Please design the rear cladding of a cleanroom robot's square column; we build 300 a year. The datum is the column axis on the base plate's top face, with the rear towards −Y. The top plate's underside is at z = 467.

Side posts have outer faces at x = ±128.5 and M4 threads at y = −37, z = 49, 234 and 414. Rear posts have outer faces at y = −128.5, with M4 threads at x = ±77 at the same heights and at x = ±47, z = 414. A connector panel, 110 wide and reaching from z = 0.4 to 280, lies on the rear posts with its outer face at y = −130; leave it free and finish flush with it. The front cladding ends at y = −21.6.

Inside, a plate's edge reaches (102, −113.5), and the energy chain that runs along the plate reaches (107, −109.5). Outside, the mounting screws stand at 175 mm radius at 45° and need 10 mm around their centres. Only hands load it.

The cover has to wrap three sides, lie flush with the panel and come off for service. One sheet of 1.5 mm stainless 304, laser-cut and folded, does this without joints that could trap dirt. The thickness follows from the posts at 128.5 mm and the flush face at 130 mm.

A square corner would reach 184 mm from the axis and cover the mounting screws. Each corner is therefore cut at 45°, 40 mm along each side, which takes four folds. Its flat lies 155.6 mm from the axis, 9.4 mm inside the screws' washers, and still clears the inner plate by 1.7 mm and the energy chain by 1.0 mm.

The panel's opening is a notch from the lower edge, with 0.4 mm of gap at its sides and top. The same gap is left under the top plate and over the base, and 0.8 mm at the front seam. Fourteen 4.5 mm holes take the M4 screws.

The model, in build123d:

```python
"""Rear cover."""

import math
from build123d import *

CLEAR = {2: 2.4, 2.5: 2.9, 3: 3.4, 4: 4.5, 5: 5.5, 6: 6.6}
FLANGE_T = 9
BODY_H = 485
CEILING = BODY_H - FLANGE_T
INNER_H = CEILING - FLANGE_T
COLUMN_W, COLUMN_CUT, COVER_T, COVER_R, COVER_GAP = 260, 40, 1.5, 2, 0.4
SEAM_Y, COVER_ROWS = 22, (58, 243, 423)
PANEL_W, PANEL_TOP = 110, 289
POST_HOLE = 15
REAR_POST_X = 62
POST_INNER_X = REAR_POST_X - POST_HOLE
LOW, HIGH = (Align.CENTER, Align.CENTER, Align.MIN), (Align.CENTER, Align.CENTER, Align.MAX)


def facing(point, way):
    return Plane(origin=point, z_dir=way).location


def drill(places, d, depth):
    with Locations(*places):
        Cylinder(d / 2, depth, align=HIGH, mode=Mode.SUBTRACT)


def nearest(sketch, *points):
    return [sketch.vertices().sort_by_distance((*p, 0))[0] for p in points]


def cover_path(seam):
    """The outside of a cover that faces -Y and ends at y = seam."""
    h = COLUMN_W / 2
    half = [(h - COLUMN_CUT, -h), (h, COLUMN_CUT - h), (h, seam)]
    return [(-x, y) for x, y in half[::-1]] + half


def cover_section(seam):
    outside = cover_path(seam)
    inset = COVER_T * math.tan(math.radians(22.5))
    half = [(outside[3][0] - inset, outside[3][1] + COVER_T), (outside[4][0] - COVER_T, outside[4][1] + inset), (outside[5][0] - COVER_T, seam)]
    inside = [(-x, y) for x, y in half[::-1]] + half
    with BuildSketch(Plane.XY.offset(COVER_GAP)) as sketch:
        Polygon(*outside, *inside[::-1], align=None)
        fillet(nearest(sketch, *outside[1:-1]), COVER_R + COVER_T)
        fillet(nearest(sketch, *inside[1:-1]), COVER_R)
    return sketch.sketch


REAR_SEAM = -SEAM_Y - COVER_GAP
REAR_HOLES = [(side * (REAR_POST_X + POST_HOLE), z) for side in (-1, 1) for z in COVER_ROWS] + [(side * POST_INNER_X, COVER_ROWS[2]) for side in (-1, 1)]

with BuildPart() as cover:
    extrude(cover_section(REAR_SEAM), amount=INNER_H - 2 * COVER_GAP, dir=(0, 0, 1))
    drill([facing((side * COLUMN_W / 2, -SEAM_Y - POST_HOLE, z - FLANGE_T), (side, 0, 0)) for side in (-1, 1) for z in COVER_ROWS], CLEAR[4], COVER_T)
    drill([facing((x, -COLUMN_W / 2, z - FLANGE_T), (0, -1, 0)) for x, z in REAR_HOLES], CLEAR[4], COVER_T)
    with Locations((0, -COLUMN_W / 2, 0)):  # opening for the panel
        Box(PANEL_W + 2 * COVER_GAP, 4 * COVER_T, PANEL_TOP + COVER_GAP - FLANGE_T, align=LOW, mode=Mode.SUBTRACT)

result = cover.part
```
